Motor controllers and switchgear of a battery cart live in a closed box that pulls out like a drawer. This part is its floor and both side walls. The datum is the middle of the floor's underside: x along the travel, y across.
- Two drawer slides, 550 mm long and 53 mm high, lie against the side walls, 560 mm apart. Their M6 threads are 31 mm up, at x = ±110 and ±215 mm.
- Front and rear walls, 560 x 238 mm, close the ends, 550 mm apart.
- A flat frame, 3 mm thick, closes the top at 238 mm.
- A mounting plate, 480 x 500 x 6 mm, lies on the floor, with M6 threads at x = ±222, y = ±230 mm.
- The full box weighs about 50 kg and hangs on the slides when drawn out.
- Dust and splashes must stay out.
- 40 a year.

Floor and walls are one sheet folded to a channel, so the lower long edges have no seam to leak. Only the ends and the top need welding. It is 550 mm long and 560 mm wide, and its walls stop at 235 mm to leave 3 mm for the top frame.

Sheet of 3 mm S235 carries 50 kg on eight screws without buckling, and welds well to the other walls. The inside bend radius is 4 mm. The outer curve ends 7 mm up, below most of the slide's height, so the slides lie flat.

All holes are 7 mm for M6. Four in each wall meet the slides' threads, with the screws put in from inside. Four in the floor let bolts come up from below into the mounting plate, so the wired plate can be taken out whole. The laser cuts every hole in the flat blank, before two simple folds.

The part in FreeCAD (millimetres):

```python
"""Cabinet body."""

import math

import FreeCAD as App
import Part
from FreeCAD import Vector

SIDES = (-1, 1)
CLEAR = {3: 3.2, 4: 4.5, 5: 5.5, 6: 7, 8: 9, 10: 11, 12: 13.5, 16: 17.5, 20: 22}
CABINET_W = 560
CABINET_H = 238
CABINET_Z = 165
CABINET_T = 3
CABINET_R = 4
CABINET_L = 550
SLIDE_Z = 196
SLIDE_SCREWS = [(x, 0) for x in (-215, -110, 110, 215)]
BACKPLATE_BOLTS = (444, 460)


def folded_channel(width, height, t, r):
    """Section across x of a channel that stands on its back."""
    w = width / 2
    outer = r + t
    c = w - outer
    k = math.sqrt(0.5)

    def line(a, b):
        return Part.LineSegment(Vector(0, *a), Vector(0, *b)).toShape()

    def bend(side, radius):
        return Part.Arc(
            Vector(0, side * (c + radius), outer),
            Vector(0, side * (c + radius * k), outer - radius * k),
            Vector(0, side * c, outer - radius),
        ).toShape()

    edges = [
        line((-w, height), (-w, outer)),
        bend(-1, outer),
        line((-c, 0), (c, 0)),
        bend(1, outer),
        line((w, outer), (w, height)),
        line((w, height), (w - t, height)),
        line((w - t, height), (w - t, outer)),
        bend(1, r),
        line((c, t), (-c, t)),
        bend(-1, r),
        line((t - w, outer), (t - w, height)),
        line((t - w, height), (-w, height)),
    ]
    return Part.Face(Part.Wire(edges))


BACKPLATE_HOLES = [(s * BACKPLATE_BOLTS[0] / 2, t * BACKPLATE_BOLTS[1] / 2) for s in SIDES for t in SIDES]

section = folded_channel(CABINET_W, CABINET_H - CABINET_T, CABINET_T, CABINET_R)
section.translate(Vector(-CABINET_L / 2, 0, 0))
body = section.extrude(Vector(CABINET_L, 0, 0))

holes = [
    Part.makeCylinder(
        CLEAR[6] / 2,
        CABINET_W + 2,
        Vector(x, -CABINET_W / 2 - 1, SLIDE_Z - CABINET_Z + z),
        Vector(0, 1, 0),
    )
    for x, z in SLIDE_SCREWS
]
holes += [
    Part.makeCylinder(CLEAR[6] / 2, CABINET_T + 2, Vector(x, y, -1))
    for x, y in BACKPLATE_HOLES
]
body = body.cut(holes)

result = body
Part.show(result)
```
